- Job: floor of a drone's rear electronics bay, and lower skin of the joint that carries two rotor arms.
- Datum: bulkhead's front face, on the centre line; x runs aft, sizes in mm.
- Bulkhead: M4 threads at x 4.8, y ±47, 71, 95, 119 and 143.
- Arm roots: 44.45 square tubes on the plate, axes through (87, ±182.2), 60° to x. M4 bolts 34, 48 and 68 back from that point, 16.5 either side; 4 mm locating pins on the axis at 41 and 68.
- Canopy posts, M4: (150.7, ±36) and (26, ±164.7).
- Circuit board on M3 standoffs: (26, ±49), (62, ±49), (95, 0).
- Two 8 mm battery leads enter near (124, 0) through a 29 mm grommet.
- Load: 215 N up at each motor, 334 aft. A roof plate 44.45 above shares it.
- Stay inside the canopy: (0, 178), (76, 178), (153, 112), (164, 52), mirrored.
- Wet outdoors; 240 a year.

The two arms bend the bay with 430 N × 0.329 m = 142 N m. Between two skins about 46.7 mm apart that is 3.0 kN of tension in this plate, or 300 N at each of ten bulkhead screws. In 2.28 mm sheet the bearing stress is 300 / (4 × 2.28) = 33 MPa, so 6061-T6 of that thickness is ample.

A flat plate suits laser cutting and needs no tool. The outline widens to 171 mm each side to reach under the arm roots and side posts, then tapers aft inside the canopy. Its corners have 4 mm radii.

The 26 M4 holes are 4.5 mm, which takes up scatter between bulkhead, arms and posts. The arms are located by their pins instead, in 4.2 mm holes. Those and the standoffs' holes are drilled, because they need a truer size than the laser's. Two 3 mm drains at (22, ±88) let out any water that gets past the seals. The edges are broken and the plate is anodised.

The model, in build123d:

```python
"""Rear lower plate."""

from collections import namedtuple
from functools import cache
from math import cos, radians, sin, tan
from build123d import *

PLATE = 2.28
FLAT_BAR = 9.525
RAIL_Z = 480
PLATE_SCREWS_Y = [s * y for s in (-1, 1) for y in range(47, 144, 24)]
MOTOR_Y = 610
Pod = namedtuple("Pod", "motor_x sweep reach root_end blocks plate")
FRONT = Pod(435, 52, 439, -170, (-162, -110), [(0, 162), (13, 162), (65, 209), (90, 209), (163, 107), (176, 56)])
REAR = Pod(334, 60, 494, -76, (-68,), [(0, 162), (12, 162), (18, 171), (72, 171), (122, 124), (157, 46)])
PLATE_CORNER = 4
POST, POST_Y = 12.7, 36
DRAIN_D, BAY_DRAINS = 3, [(22, s * 88) for s in (-1, 1)]
SKIRT_Z = 454
CANOPY_WALL = 2
CANOPY_DRAFT = 3
FRONT_SIDE, FRONT_NOSE, REAR_SIDE, REAR_TAIL = 169, 183, 178, 164
FRONT_SIDE_SCREW, REAR_SIDE_SCREW = -12, 26
CANOPY_SCREW_Z = RAIL_Z - SKIRT_Z
CANOPY_GAP = 3.6
ROOT = 44.45
PLATE_TOP = ROOT / 2 + PLATE
CORE_BOLT_Y = 16.5
CORE_BOLTS = (-48, -34)
CORE_PIN_X = -41
ROOT_PIN_HOLE_D = 4.2
POWER_BOARD_X = 60
POWER_HOLES = [(x, y) for x in (-34, 2) for y in (-49, 49)] + [(35, 0)]
REGULATOR_X = 126
REGULATOR_HOLES = [(x, y) for x in (-19, 19) for y in (-70, 70)]
BATTERY_LEAD_HOLE = (124, 0, 29)
CLEAR = {3: 3.4, 4: 4.5, 5: 5.5, 8: 9}
SPACER_HOLE = 4.2
X, Y, Z = Vector(1, 0, 0), Vector(0, 1, 0), Vector(0, 0, 1)
BOTH = (-1, 1)
FROM_BASE = (Align.CENTER, Align.CENTER, Align.MIN)
Bore = namedtuple("Bore", "at along d depth tap tap_depth sink", defaults=(0, 0, 0))


def plain(at, along, d, depth, sink=0):
    return Bore(Vector(at), Vector(along), d, depth, sink=sink)


def seat(at, up=Z, x=None):
    """A place whose z points along up."""
    return Location(Plane(Vector(at), x_dir=x, z_dir=up))


def rod(at, along, d, length, mode=Mode.ADD):
    with Locations(seat(at, along)):
        Cylinder(d / 2, length, align=FROM_BASE, mode=mode)


def countersink(at, along, d, sink):
    with Locations(seat(at, along)):
        Cone(sink / 2, d / 2, (sink - d) / 2, align=FROM_BASE, mode=Mode.SUBTRACT)


def drill(bores):
    """Holes into the piece that is being built; threads stand at their major diameter."""
    for b in bores:
        rod(b.at, b.along, b.d, b.depth, Mode.SUBTRACT)
        if b.tap:
            rod(b.at, b.along, b.tap, b.tap_depth, Mode.SUBTRACT)
        if b.sink:
            countersink(b.at, b.along, b.d, b.sink)


def spots(points, d, mode=Mode.SUBTRACT):
    with Locations(*points):
        Circle(d / 2, mode=mode)


def mirrored(half):
    return half + [(x, -y) for x, y in reversed(half)]


def polar(radius, angle, centre=(0, 0)):
    return centre[0] + radius * cos(radians(angle)), centre[1] + radius * sin(radians(angle))


def hinge_place(pod, side):
    """The arm's axis at its hinge pin, in the pod's frame."""
    return Location((*polar(-pod.reach, side * pod.sweep, (pod.motor_x, side * MOTOR_Y)), 0), (0, 0, side * pod.sweep))


def root_bolts(pod):
    """Where the bolts through both plates and the arm roots stand."""
    rows = pod.blocks + (CORE_BOLTS if pod is REAR else ())
    return [tuple((hinge_place(pod, side) * Pos(x, k * CORE_BOLT_Y)).position)[:2] for side in BOTH for x in rows for k in BOTH]


def pin_rows(pod):
    """Where spring pins hold the loose cores in a root tube, and locate it on the lower plate."""
    return pod.blocks + ((CORE_PIN_X,) if pod is REAR else ())


def root_pins(pod, side):
    return [hinge_place(pod, side) * Pos(x, 0, -PLATE_TOP) for x in pin_rows(pod)]


def canopy_screws(pod):
    """Where each screw meets the canopy's outer face, and the way out."""
    lean = CANOPY_SCREW_Z * tan(radians(CANOPY_DRAFT))
    x, side, end = (FRONT_SIDE_SCREW, FRONT_SIDE, FRONT_NOSE) if pod is FRONT else (REAR_SIDE_SCREW, REAR_SIDE, REAR_TAIL)
    return [*((Vector(end - lean, s * POST_Y, 0), X) for s in BOTH), *((Vector(x, s * (side - lean), 0), Y * s) for s in BOTH)]


def post_places(pod):
    screws = canopy_screws(pod)[:2 if pod is FRONT else 4]
    return [seat(at - out * (CANOPY_WALL + CANOPY_GAP + POST / 2), Z, out) for at, out in screws]


def shifted(points, x):
    return [(px + x, py) for px, py in points]


def plate_sketch(pod):
    with BuildSketch() as plate:
        Polygon(*mirrored(pod.plate), align=None)
        fillet(plate.vertices(), PLATE_CORNER)
        spots([(FLAT_BAR / 2, y) for y in PLATE_SCREWS_Y] + root_bolts(pod) + [tuple(p.position)[:2] for p in post_places(pod)], CLEAR[4])
    return plate.sketch


def spacer_points(pod):
    return shifted(POWER_HOLES, POWER_BOARD_X) + (shifted(REGULATOR_HOLES, REGULATOR_X) if pod is FRONT else [])


def spacer_holes(pod):
    return [plain((x, y, PLATE), -Z, SPACER_HOLE, PLATE) for x, y in spacer_points(pod)]


def locating_holes(pod):
    return [plain(at.position + Z * PLATE_TOP, Z, ROOT_PIN_HOLE_D, PLATE) for side in BOTH for at in root_pins(pod, side)]


@cache
def make_rear_lower_plate():
    with BuildPart() as plate:
        with BuildSketch():
            add(plate_sketch(REAR))
            spots([BATTERY_LEAD_HOLE[:2]], BATTERY_LEAD_HOLE[2])
            spots(BAY_DRAINS, DRAIN_D)
        extrude(amount=PLATE)
        drill(spacer_holes(REAR) + locating_holes(REAR))
    return plate.part


result = make_rear_lower_plate()
```
